- Carries the brewery's name on the grip of a keg coupler, right under the user's palm.
- Seat: a flat recess in the stainless grip, 50 × 19 mm, 0.5 mm deep, corners of 3 mm radius.
- The name needs a flat of at least 40 × 12 mm.
- No edge may catch the hand or a cloth.
- Wet hands, beer, washing; 0 to 60 °C; knocks from other tools.
- It never touches the beer inside the coupler. 10,000 a year.

The palm presses here, so I want something soft with no corner to feel. The label is a pad of soft black PVC, 2 mm thick, standing 1.5 mm out of its recess. Its upper edge is rounded at 1.6 mm, nearly the full height, which still leaves 45.8 × 14.8 mm of flat for the name.

In plan it is 49 × 18 mm with 2.5 mm corners. That is 0.5 mm short of the recess all round: enough for the small mark that the moulding gate leaves on its edge, while the recess still locates the pad and shields its glue line from being peeled.

The back is plain and flat. It takes an adhesive film, and the injection mould can part there, so no parting line crosses the face that shows.

The model, in FreeCAD:

```python
"""Label."""

import FreeCAD as App
import Part
from FreeCAD import Vector

LABEL_L = 49
LABEL_W = 18
LABEL_R = 2.5
LABEL_T = 2
LABEL_DOME = 1.6

label = Part.makeBox(LABEL_L, LABEL_W, LABEL_T, Vector(-LABEL_L / 2, -LABEL_W / 2, 0))

corners = [e for e in label.Edges if abs(e.Vertexes[0].Z - e.Vertexes[-1].Z) > 1e-6]
label = label.makeFillet(LABEL_R, corners)

rim = [e for e in label.Edges if all(abs(v.Z - LABEL_T) < 1e-6 for v in e.Vertexes)]
result = label.makeFillet(LABEL_DOME, rim)

Part.show(result)
```
